Each aileron of a survey drone is a hollow surface made of an upper and a lower skin, closed around a spine. Design the skin.
- Datum: the hinge axis.
- A carbon tube, 16 outside, runs along this axis as the spine and is bonded in. An end cap with a 2 mm flange closes each end; across the flanges the aileron measures 657.5.
- The trailing edge lies 60 behind the axis, in line with the wing's.
- A control horn is glued under the lower skin, 89 from the aileron's inner end. Its sole reaches from 5 to 34 behind the axis and is 18 wide; the pushrod acts on it 24 below the axis.
- The wing's rear spar stands 11 ahead of the axis. The aileron turns 20 degrees each way and must not touch it.
- Air load about 18 N, spread over the surface; hinge moment 0.3 N m.
- Weight behind the hinge invites flutter, so keep it low.
- Two ailerons per aircraft, 480 skins a year.

If the section is symmetric about the hinge plane, one skin serves as top and bottom, right and left. That makes 480 identical pieces a year from one tool, so I form them from polycarbonate sheet.

The nose is an arc of 9 mm radius around the hinge. It keeps the same 2 mm gap to the spar at every angle, as long as the aileron stays straight. With a wall of 0.85 it leaves 0.15 around the 16 mm tube, which is the glue line, so the tube takes the bending and twist. The skin has to hold its shape and to hand the horn's pull on to the tube: 0.3 N m at 24 mm is 12.5 N, or 0.02 N/mm² of shear in the glue under the sole. From the nose, flat sides run back to a trailing edge 2.4 mm thick over both skins.

The skin is only 9 mm deep and opens all the way along, so it lifts off the tool easily. It is 653 long, which leaves room for both cap flanges and their glue. The thin wall keeps the weight behind the hinge low.

Cold narrows the gap to the spar, though. Polycarbonate shrinks by 0.065 mm per metre and degree, the carbon tube hardly at all, and the skins' centroid lies 24 mm behind the tube. At 30 degrees below the temperature at which it was glued, an aileron of skins and tube alone, hinged only at its ends, bows forward by about 1.9 mm and all but touches the spar. So a bought carbon rod of 2 mm diameter, 650 long, is glued between the skins 54 mm behind the axis, where they leave 0.12 for glue above and below it. It cuts the bow to about 0.3 mm, so that 1.7 of the 2 mm gap remain. It weighs 3 g, which adds about 7% to the skins' moment about the hinge. The skin's shape stays the same.

The model, in CadQuery:

```python
"""Aileron skin."""

import math
import cadquery as cq

RIM = 0.09  # half of the bond line between two half skins
TIP_Y = 1700
FLAP_CHORD, FLAP_R, FLAP_WALL, FLAP_EDGE = 60, 9, 0.85, 1.2
FLAP_END_GAP = 1.25
CAP_FLANGE = 2
AILERON_Y = 1040
AILERON_LENGTH = TIP_Y - AILERON_Y - 2 * FLAP_END_GAP
FLAP_WEDGE = math.degrees(math.asin(FLAP_R / math.hypot(FLAP_CHORD, FLAP_EDGE)) - math.atan2(FLAP_EDGE, FLAP_CHORD))


def flap_section(inset=0, back=FLAP_CHORD):
    r, a = FLAP_R - inset, math.radians(FLAP_WEDGE)
    shoulder, tail = (-r * math.sin(a), r * math.cos(a)), (inset - back, (r - (back - inset) * math.sin(a)) / math.cos(a))
    return (
        cq.Workplane("XZ")
        .moveTo(shoulder[0], -shoulder[1])
        .threePointArc((r, 0), shoulder)
        .lineTo(*tail)
        .lineTo(tail[0], -tail[1])
        .close()
    )


length = AILERON_LENGTH

upper_half = cq.Workplane("XY", origin=(0, 0, RIM)).box(
    4 * FLAP_CHORD, 2 * length, 2 * FLAP_R, centered=(True, True, False)
)

skin = (
    flap_section()
    .extrude(length / 2 - CAP_FLANGE - 2 * RIM, both=True)
    .cut(flap_section(FLAP_WALL).extrude(length, both=True))  # leaves room for the 2 mm carbon rod, 54 behind the hinge
    .intersect(upper_half)
)

result = skin
```
